A rail carriage finds its stopping place by passing a fixed steel marker on the concrete floor; design that marker. An M18 inductive switch with 8 mm range passes horizontally at up to 0.41 m/s, its axis 34 mm above the floor and its face 4 mm from the marker's vertical face. A second switch directly above it, at 68 mm, must not respond. On one side a taller marker begins 50 mm from the station's centre. Splinters, dust and the odd boot are to be expected, and the place is trimmed slightly on site. 120 are needed a year.

The marker needs an upright face and a foot, and rolled 50 × 50 × 5 angle has both, so it is only sawn, drilled and painted. An 8 mm switch wants about 24 mm of steel in front of it, which here means from 22 to 46 mm above the floor. The 50 mm leg covers that. It also ends 9 mm below the body of the upper switch, which therefore stays quiet.

At 80 mm long it gives the switch 80 / 410 = 0.2 s of signal at full speed and ends 10 mm short of the taller marker. Two 9 mm holes, 44 mm apart and 32 mm back from the sensed face, take M8 floor anchors and leave half a millimetre each way for trimming.

The part in CadQuery (millimetres):

```python
"""Station flag: the floor is y = 0 with y upward, the sensed face is x = 0, and the carriage travels along z, with the station's centre at z = 0."""

import cadquery as cq

FLAG = (50, 50, 5)
FLAG_LENGTH = 80
FLOOR_HOLES = [(z, 32) for z in (-22, 22)]

w, h, wall = FLAG
length = FLAG_LENGTH

result = (
    cq.Workplane("XY")
    .polyline([(0, 0), (w, 0), (w, wall), (wall, wall), (wall, h), (0, h)])
    .close()
    .extrude(length / 2, both=True)
    .copyWorkplane(cq.Workplane("ZX", origin=(0, wall, 0)))
    .pushPoints(FLOOR_HOLES)
    .hole(9, wall)
)
```
